This housing carries a drone's lift motor on an arm tube and keeps the controller dry in IPX6 jets, -20 to 45 °C. We need 4,000 a year.

Datum: rotor axis z, tube along +y, heat sink's lowest edge z = 0.

- Tube: 24.8 to 25.2 across, at z 15.6, ending at y 43. No drilling or glue; it must not turn under 4 N m.
- Motor: seat at z 28, pilot 20, four M4 on a 32 circle at 45 degrees, each in a 5.6 steel sleeve. It lifts 62 N and draws air from below. Its bell, 67 across, turns from z 34.6 up.
- Controller: 31 x 56, up to z 21, entering from below. Its cover closes at z 8 on M2.5 screws at (±18, -16.5) and (±18, 18).
- Motor plug: oval 18.2 x 6.2 at y -21.5, with a 1.5 O-ring.
- Lens: 20.4 x 9, facing -y at z 14.6.
- Lead plugs of 15.6 x 8.1 must pass into the tube.
- Grommet: split silicone, which seals the leads between the room and the tube. It is an oval of 24.8 x 23, from y 38.5 to 42, and the tube's end squeezes its 1.2 flange against a shoulder at y 42.

One piece has to grip the tube, carry the motor and seal a room, so I mould it in PA6-GF30, with walls of about 2 to 3 mm and 1 degree of draft.

Draft would leave the socket conical, so it is bored to 25.2 afterwards and sawn open on both sides. A 24.8 tube closes each 1.2 slit by 0.63. Four M3 screws pull on lugs, whose roots have a 1.4 radius because the screws bend them there.

Four hollow bosses raise the motor above the deck. Their 5.8 bores take the steel sleeves, which spare the nylon the screws' force, and their inner sides centre the pilot.

The deck, from z 21.5 to 24, parts the dry room from the wet motor. Louvres in both flanks let air in and run down to the deck, so they drain it. The plug's O-ring seat stands in a collar 1 mm higher. A 19 x 10 port passes the lead plugs.

CAD program (build123d, mm):

```python
"""Pod. The moulding, bored for the tube and slit on both sides by a saw."""

import functools
import math
from build123d import *

TUBE_Z = 15.6
TUBE_STOP = 42
POD_TOP, POD_FOOT, POD_R, WALL, DRAFT = 34, 8, 33.3, 2, 1
HULL_TAPER, HULL_LEAN, BOWL_TAPER, RIM_EDGE = 2.6, 4, 6, 0.4
FACET_ANGLE, FACET_Z, FACET_LEAN = 36, 32.5, 2.4
KEEL = [(4, 0), (6, 4.5), (9.8, 5.5)]
ARCH = [(11, 10), (22.6, 23.8), (34, 31.5)]
ARCH_WALL = 2.8
BOX_PLAN = [(8, -27.8), (18.5, -17.3), (18.5, 34)]
ROOM_PLAN = [(7, -25.3), (16, -16.3), (16, 31.5)]
CEILING, DECK = 21.5, 24
COVER_SCREWS = [(side * 18, y) for y in (-16.5, 18) for side in (1, -1)]
BOSS_R = 4
CHEEK, CHEEK_R = (12.5, -23), 3
CHEEK_CORE, CHEEK_CORE_R = (13, -23.6), 1.3
FLANK_RIBS, FLANK_RIB_X, FLANK_RIB_T = (-4.5, 4.5), 20.4, 1.6
LOUVRES, LOUVRE_X, LOUVRE_R = [(-14, -4), (-2, 7), (9, 18.5)], 23, 30.6
DRAINS, DRAIN_X = [(-11.5, -6), (-2, 3), (9, 13)], 19.3  # each louvre runs on down to the deck, so that no rain stands there
NECK = [(24, 18.3, 15), (31, 18, 14.9), (37, 16.8, 14.7), (43, 15.1, 14.5)]  # y, half width, half height
SOCKET_Y, MOUTH_Y, SOCKET_R, SOCKET_BORE = 48, 75, 14.4, 25.2
COLLAR_R, COLLAR_T, CLAMP_EDGE = TUBE_Z, 2.5, 0.5
RIB_PITCH, RIB_T = 3.3, 1.6
CLAMP_X, CLAMP_YS = 17, (54, 68)
CLAMP_SCREWS = [(side * CLAMP_X, y) for y in CLAMP_YS for side in (1, -1)]
LUG_R, LUG_H, LUG_ROOT, WEB_H, SLIT = 4.1, 8, 1.4, 2.8, 1.2
CLAMP_SEAT, CLAMP_NUT_SEAT = TUBE_Z + 4.6, TUBE_Z - 3
CLAMP_HOLE, CLAMP_HEAD_BORE = 3.4, 6  # the head has more play than the shank
SAW_D, SAW_X = 32, 27.5
CHAMBER_W, CHAMBER_H, CHAMBER_Y, BULKHEAD_Y = 24.2, 22.4, 36.5, 34
LAMP_Z = 14.6
LENS_W = 20.4
LENS_H = 9
LENS_R = 3.4
LAMP_Y = -27.2
LENS_GLUE = 0.15
CLIP_Y, CLIP_GAP, CLIP_T, CLIP_L, CLIP_H = -6, 1.5, 1, 4, 2  # two ribs on the ceiling pinch the lamp's flat lead
LEAD_PITCH = 6
PORT_W, PORT_H, PORT_R, PORT_Z = 19, 10, 2, 15
PHASE_Y = -21.5
NOSE_R = 3.1
NOSE_FLOAT = 0.15
GLAND_GAP = 1.15
GLAND_H = 2.1
GLAND_TOP = 25
GLAND_R = 6.5
COVER_FLOAT = 0.3
BASE_Z = 28
MOTOR_PCD = 32
MOTOR_BOSS_R = 5.9
MOTOR_SEAT = 25.5
LIMITER_D = 5.6
MOTOR_SCREWS = [(MOTOR_PCD / 2 * math.cos(math.radians(a)), MOTOR_PCD / 2 * math.sin(math.radians(a))) for a in range(45, 360, 90)]
BELOW = (Align.CENTER, Align.CENTER, Align.MAX)
ABOVE = (Align.CENTER, Align.CENTER, Align.MIN)
HULL = Location((0, 0, POD_TOP), (HULL_LEAN, 0, 0))


def tan(degrees):
    return math.tan(math.radians(degrees))


def level(z):
    return Plane.XY.offset(z)


def across(y, z=TUBE_Z):
    """A plane square to the tube, looking along +y."""
    return Plane((0, y, z), x_dir=(1, 0, 0), z_dir=(0, 1, 0))


def both_sides(points):
    """An outline from its right half."""
    return [*points, *[(-x, y) for x, y in reversed(points)]]


def rounded(points, radius):
    with BuildSketch() as outline:
        Polygon(*points, align=None)
        fillet(outline.vertices(), radius)
    return outline.sketch


def hull_cone(grow=0):
    above, below = 6, 44
    with BuildPart() as cone:
        with Locations(HULL):
            with Locations((0, 0, above)):
                Cone(POD_R + grow - below * tan(HULL_TAPER), POD_R + grow + above * tan(HULL_TAPER), above + below, align=BELOW)
    return cone.part


def hull_vee(lift=0):
    """The hull as seen from the front, run along the tube."""
    with BuildPart() as vee:
        with BuildSketch(Plane.XZ.shift_origin((0, 0, lift))):
            with BuildLine():
                Polyline((0, 0), *KEEL, ARCH[0])
                ThreePointArc(*ARCH)
                Polyline(ARCH[-1], (ARCH[-1][0], POD_TOP + 6), (0, POD_TOP + 6), (0, 0))
            make_face()
            mirror(about=Plane.YZ)
        extrude(amount=40, both=True)
    return vee.part


def bowl(inset=0):
    """The room under the motor; with an inset it reaches into the walls."""
    with BuildPart() as room:
        with Locations((0, 0, POD_TOP + 2)):
            r, depth = POD_R - WALL + inset + 2 * tan(BOWL_TAPER), POD_TOP + 2 - DECK + inset
            Cone(r - depth * tan(BOWL_TAPER), r, depth, align=BELOW)
        add(hull_vee(ARCH_WALL - 1.4 * inset), mode=Mode.INTERSECT)
    return room.part


def room_plan(grow=0):
    """The controller's room, which the screw bosses narrow."""
    with BuildSketch() as plan:
        add(rounded(both_sides(ROOM_PLAN), 3))
        with Locations(*COVER_SCREWS):
            Circle(BOSS_R + 0.4, mode=Mode.SUBTRACT)
        fillet([v for v in plan.vertices() if any(abs(math.dist((v.X, v.Y), p) - BOSS_R - 0.4) < 0.01 for p in COVER_SCREWS) and abs(v.X) > 14.2], 1.5)
        if grow:
            offset(amount=grow)
    return plan.sketch


def cover_plan(grow=0):
    with BuildSketch() as plan:
        add(rounded(both_sides(BOX_PLAN), 5))
        if grow:
            offset(amount=grow)
    return plan.sketch


def phase_outline(radius):
    """An oval round the three bullet connectors."""
    with BuildSketch() as outline:
        with Locations((0, PHASE_Y)):
            SlotCenterToCenter(2 * LEAD_PITCH, 2 * radius)
    return outline.sketch


def socket_core():
    """All that opens toward the tube, as moulded: its seat with draft and stock, the grommet's chamber and the leads' port."""
    r = SOCKET_BORE / 2
    with BuildPart() as core:
        with BuildSketch(across(TUBE_STOP)):
            SlotOverall(CHAMBER_W, CHAMBER_H)
        extrude(amount=BULKHEAD_Y - TUBE_STOP, taper=DRAFT)
        with Locations((0, CHAMBER_Y, PORT_Z - PORT_H / 2)):
            Box(CHAMBER_W, 5, 10, align=(Align.CENTER, Align.MAX, Align.MAX), mode=Mode.SUBTRACT)
        with BuildSketch(level(TUBE_Z)):
            Polygon((0, TUBE_STOP), (r - 0.4, TUBE_STOP), (r - 0.08, MOUTH_Y - 0.7), (r + 0.6, MOUTH_Y), (r + 0.6, MOUTH_Y + 2), (0, MOUTH_Y + 2), align=None)
        revolve(axis=Axis((0, 0, TUBE_Z), (0, 1, 0)))
        with BuildSketch(across(BULKHEAD_Y, PORT_Z)):
            RectangleRounded(PORT_W, PORT_H, PORT_R)
        extrude(amount=-3)
    return core.part


def lamp_core():
    """The lens's pocket and the hole for the lamp's lead."""
    with BuildPart() as core:
        with BuildSketch(across(LAMP_Y, LAMP_Z)):
            RectangleRounded(LENS_W + 2 * LENS_GLUE, LENS_H + 2 * LENS_GLUE, LENS_R + LENS_GLUE)
        extrude(amount=-7, taper=-DRAFT)
        with BuildSketch(across(LAMP_Y, LAMP_Z)):
            SlotOverall(12, 4)
        extrude(amount=2.4)
    return core.part


def plug_seat(grow=0):
    """The hole in the deck for the motor's plug, with the O-ring's gland above it."""
    with BuildPart() as seat:
        extrude(level(CEILING) * phase_outline(NOSE_R + NOSE_FLOAT + grow), GLAND_TOP - CEILING)
        extrude(level(GLAND_TOP) * phase_outline(NOSE_R + GLAND_GAP + grow), -GLAND_H)
        with BuildSketch(level(GLAND_TOP)):
            add(phase_outline(NOSE_R + GLAND_GAP + 0.3 + grow))
        extrude(amount=-0.5, taper=31)
    return seat.part


def controller_room():
    with BuildPart() as room:
        extrude(level(POD_FOOT) * room_plan(), CEILING - POD_FOOT, taper=DRAFT)
    return room.part


def clamp_lugs():
    """A pair of lugs above the slit, as one bar through the socket."""
    with BuildPart() as lugs:
        with BuildSketch():
            SlotCenterToCenter(2 * CLAMP_X, 2 * LUG_R)
        extrude(amount=LUG_H, taper=DRAFT)
        fillet(lugs.faces().sort_by(Axis.Z)[-1].edges(), CLAMP_EDGE)
    return lugs.part


def clamp_socket():
    """The socket with its lugs, which blend into its wall, since the screws bend them there."""
    with BuildPart() as socket:
        with BuildSketch(across(SOCKET_Y)):
            Circle(SOCKET_R)
        extrude(amount=MOUTH_Y - SOCKET_Y)
        split(bisect_by=level(TUBE_Z))
        with Locations(*[(0, y, TUBE_Z) for y in CLAMP_YS]):
            add(clamp_lugs())
        fillet(socket.edges(Select.NEW).filter_by_position(Axis.Z, TUBE_Z + SLIT, TUBE_Z + SOCKET_R), LUG_ROOT)
        mirror(about=level(TUBE_Z))
    return socket.part


@functools.cache
def pod_body():
    """The pod's outside."""
    with BuildPart() as body:
        # hull, with the upper part of the box inside the same cone
        add(hull_vee())
        extrude(level(POD_FOOT) * cover_plan(), DECK - POD_FOOT, taper=-DRAFT)
        add(hull_cone(), mode=Mode.INTERSECT)
        split(bisect_by=level(POD_TOP), keep=Keep.BOTTOM)
        chamfer(body.faces().sort_by(Axis.Z)[-1].edges(), RIM_EDGE)
        # a flat on each side of the nose runs out under the rim
        drop = POD_TOP - FACET_Z - POD_R * tan(HULL_LEAN) * math.cos(math.radians(FACET_ANGLE))
        for angle in (FACET_ANGLE, -FACET_ANGLE):
            with Locations(HULL * Rot(0, 0, angle) * Pos(0, drop * tan(HULL_TAPER) - POD_R, -drop) * Rot(HULL_TAPER + FACET_LEAN, 0, 0)):
                Box(POD_R, 5, POD_TOP, align=(Align.CENTER, Align.MAX, Align.MAX), mode=Mode.SUBTRACT)
        extrude(level(POD_FOOT) * cover_plan(), TUBE_Z - POD_FOOT, taper=-DRAFT)
        # neck
        for y, half_w, half_h in [*NECK, (SOCKET_Y, SOCKET_R, SOCKET_R)]:
            with BuildSketch(across(y)):
                Ellipse(half_w, half_h)
        loft()
        # the cover's place, behind the nose
        with BuildSketch(level(POD_FOOT)) as place:
            add(cover_plan(COVER_FLOAT))
            with Locations((0, CHEEK[1] - 2)):
                Rectangle(50, BOX_PLAN[-1][1] + COVER_FLOAT - CHEEK[1] + 2, align=(Align.CENTER, Align.MIN))
        extrude(amount=-POD_FOOT - 1, taper=-DRAFT, mode=Mode.SUBTRACT)
        # screw bosses, cheeks and ribs on the flanks
        with BuildSketch(level(POD_FOOT)):
            with Locations(*COVER_SCREWS):
                Circle(BOSS_R)
        extrude(amount=DECK - POD_FOOT, taper=-DRAFT)
        with BuildSketch(level(POD_FOOT)):
            with Locations(*both_sides([CHEEK])):
                Circle(CHEEK_R)
            with Locations(*both_sides([(FLANK_RIB_X - 1.5, y) for y in FLANK_RIBS])):
                RectangleRounded(3, FLANK_RIB_T, 0.5)
        extrude(amount=DECK - 1 - POD_FOOT, taper=-DRAFT / 2)
        # socket with its collar and ribs
        add(clamp_socket())
        with BuildSketch(across(MOUTH_Y)):
            Circle(COLLAR_R)
        extrude(amount=-COLLAR_T)
        fillet(body.faces().sort_by(Axis.Y)[-1].edges(), CLAMP_EDGE)
        for k in range(-3, 4):
            x, start = k * RIB_PITCH, SOCKET_Y if abs(k) == 3 else POD_R - 3
            high = math.sqrt((COLLAR_R - 0.2) ** 2 - x * x)
            with BuildSketch(Plane.XZ.offset(-start)):
                foot, lean = TUBE_Z + high - 3.5, RIB_T / 2 * x / high
                Polygon((x - RIB_T / 2 - 0.2, foot), (x + RIB_T / 2 + 0.2, foot), (x + RIB_T / 2, TUBE_Z + high - lean), (x - RIB_T / 2, TUBE_Z + high + lean), align=None)
            extrude(amount=start - MOUTH_Y + 1)
        # a web along each slit joins the lugs
        for way in (1, -1):
            with BuildSketch(level(TUBE_Z)):
                with Locations((0, sum(CLAMP_YS) / 2)):
                    Rectangle(2 * (CLAMP_X + LUG_R - 0.8), CLAMP_YS[1] - CLAMP_YS[0])
            extrude(amount=way * WEB_H, taper=DRAFT)
    return body.part


@functools.cache
def pod_moulding():
    with BuildPart() as pod:
        add(pod_body())
        add(bowl(), mode=Mode.SUBTRACT)
        # air inlets under the arch, which drain the deck too
        with BuildSketch(level(DECK - 5)):
            for x, openings in ((LOUVRE_X, LOUVRES), (DRAIN_X, DRAINS)):
                for y0, y1 in openings:
                    with Locations(*both_sides([((x + POD_R) / 2, (y0 + y1) / 2)])):
                        Rectangle(POD_R - x, y1 - y0)
            Circle(LOUVRE_R, mode=Mode.INTERSECT)
        extrude(amount=POD_TOP - DECK + 5, mode=Mode.SUBTRACT)
        # four hollow bosses carry the motor and centre its pilot
        with BuildSketch(level(DECK)):
            with Locations(*MOTOR_SCREWS):
                Circle(MOTOR_BOSS_R)
        extrude(amount=BASE_Z - DECK, taper=DRAFT)
        # a collar lifts the motor plug's seat above the deck
        extrude(level(DECK) * phase_outline(GLAND_R), GLAND_TOP - DECK)
        add([controller_room(), plug_seat()], mode=Mode.SUBTRACT)
        with Locations(*[(side * (CLIP_GAP + CLIP_T) / 2, CLIP_Y, CEILING) for side in (1, -1)]):
            Box(CLIP_T, CLIP_L, CLIP_H, align=BELOW)
        with Locations(*[(x, y, POD_FOOT) for x, y in MOTOR_SCREWS]):
            Cone(4.05, 3.9, MOTOR_SEAT - POD_FOOT, align=ABOVE, mode=Mode.SUBTRACT)
            Cylinder(LIMITER_D / 2 + 0.1, BASE_Z - POD_FOOT, align=ABOVE, mode=Mode.SUBTRACT)
        # holes for the M2.5 inserts, cored on up the bosses
        with Locations(*[(x, y, POD_FOOT) for x, y in COVER_SCREWS]):
            Cylinder(1.75, 5, align=ABOVE, mode=Mode.SUBTRACT)
            Cone(1.65, 1.5, CEILING - POD_FOOT, align=ABOVE, mode=Mode.SUBTRACT)
        # the nose's corners are cored from below, outside the gasket, where they hold no water
        with Locations(*[(x, y, POD_FOOT) for x, y in both_sides([CHEEK_CORE])]):
            Cone(CHEEK_CORE_R, CHEEK_CORE_R - 0.15, CEILING - POD_FOOT, align=ABOVE, mode=Mode.SUBTRACT)
        add([socket_core(), lamp_core()], mode=Mode.SUBTRACT)
        # clamp screws: heads sunk above, nuts below
        with Locations(*[(x, y, TUBE_Z) for x, y in CLAMP_SCREWS]):
            Cylinder(CLAMP_HOLE / 2, 2 * LUG_H, mode=Mode.SUBTRACT)
        with Locations(*[(x, y, CLAMP_SEAT) for x, y in CLAMP_SCREWS]):
            Cone(CLAMP_HEAD_BORE / 2, CLAMP_HEAD_BORE / 2 + 5 * tan(DRAFT), 5, align=ABOVE, mode=Mode.SUBTRACT)
        with BuildSketch(level(CLAMP_NUT_SEAT)):
            with Locations(*CLAMP_SCREWS):
                RegularPolygon(2.8, 6, major_radius=False, rotation=30)
        extrude(amount=-LUG_H, taper=-DRAFT / 2, mode=Mode.SUBTRACT)
    return pod.part


with BuildPart() as pod:
    add(pod_moulding())
    with BuildSketch(across(TUBE_STOP)):
        Circle(SOCKET_BORE / 2)
    extrude(amount=MOUTH_Y - TUBE_STOP, mode=Mode.SUBTRACT)
    with BuildSketch(level(TUBE_Z)):
        with Locations(*both_sides([(SAW_X, CLAMP_YS[0] + SAW_D / 2)])):
            SlotCenterToCenter(SAW_D, SAW_D, rotation=90)
    extrude(amount=SLIT / 2, both=True, mode=Mode.SUBTRACT)

result = pod.part
```
